- One of four spacers that hang a camera mount under a drone's body.
- Above: a 2.5 mm plate with a 3.4 mm hole. An M3 × 6 screw comes down through it and stays in.
- Below: a 1.5 mm ring with a 3.4 mm hole. An M3 × 6 thumb screw comes up through it, and is undone by hand each time the camera comes off.
- Distance between plate and ring: 21.5 mm, the same for all four.
- The mount carries 1 kg; a hard landing pulls it down at 20 g.
- Outdoors, under the body.
- 200 a year.

The posts must be equal in length so that the ring hangs level. They are cut from 5.5 mm bar of 6061-T6 and faced at both ends to 21.5 mm.

Each end has an M3 thread 6 mm deep. The upper screw reaches 3.5 mm into it and the thumb screw 4.5 mm, so neither touches bottom before it clamps. With room for the tap, 7.5 mm of solid metal stays between the two holes.

Strength does not decide the diameter: 1 kg at 20 g is 196 N, or 49 N a post. Round the thread 16.7 mm² is left, which gives 3 MPa. Chamfers of 0.3 mm keep burrs off the seats.

CAD program (CadQuery, mm):

```python
"""Damper post."""

import cadquery as cq

PITCH = {2: 0.4, 2.5: 0.45, 3: 0.5, 4: 0.7, 6: 1}
EDGE = -0.3
ARM_Z = 358
BLOCK_LOW = -22
BOTTOM_T = 2.5
FLOOR_Z = ARM_Z + BLOCK_LOW
BELLY_Z = FLOOR_Z - BOTTOM_T
STANDOFF_D = 5.5
STANDOFF_THREAD = 6
RING_Z = ARM_Z - 47.5
RING_T = 1.5


def bore(body, d, depth, ends):
    """Holes that enter at each end face, on the axis."""
    for end in ends:
        body = body.faces(end).workplane(origin=(0, 0, 0)).hole(d, depth)
    return body


def tapped(body, d, depth, ends):
    """Blind threads, with the tap's room below."""
    body = bore(body, d, depth, ends)
    return bore(body, d - PITCH[d], depth + 2 * PITCH[d], ends)


length = BELLY_Z - RING_Z - RING_T

pillar = (
    cq.Workplane("XY")
    .circle(STANDOFF_D / 2)
    .extrude(length)
    .edges("%CIRCLE")
    .chamfer(-EDGE)
)
pillar = tapped(pillar, 3, STANDOFF_THREAD, [">Z", "<Z"])

result = pillar
```
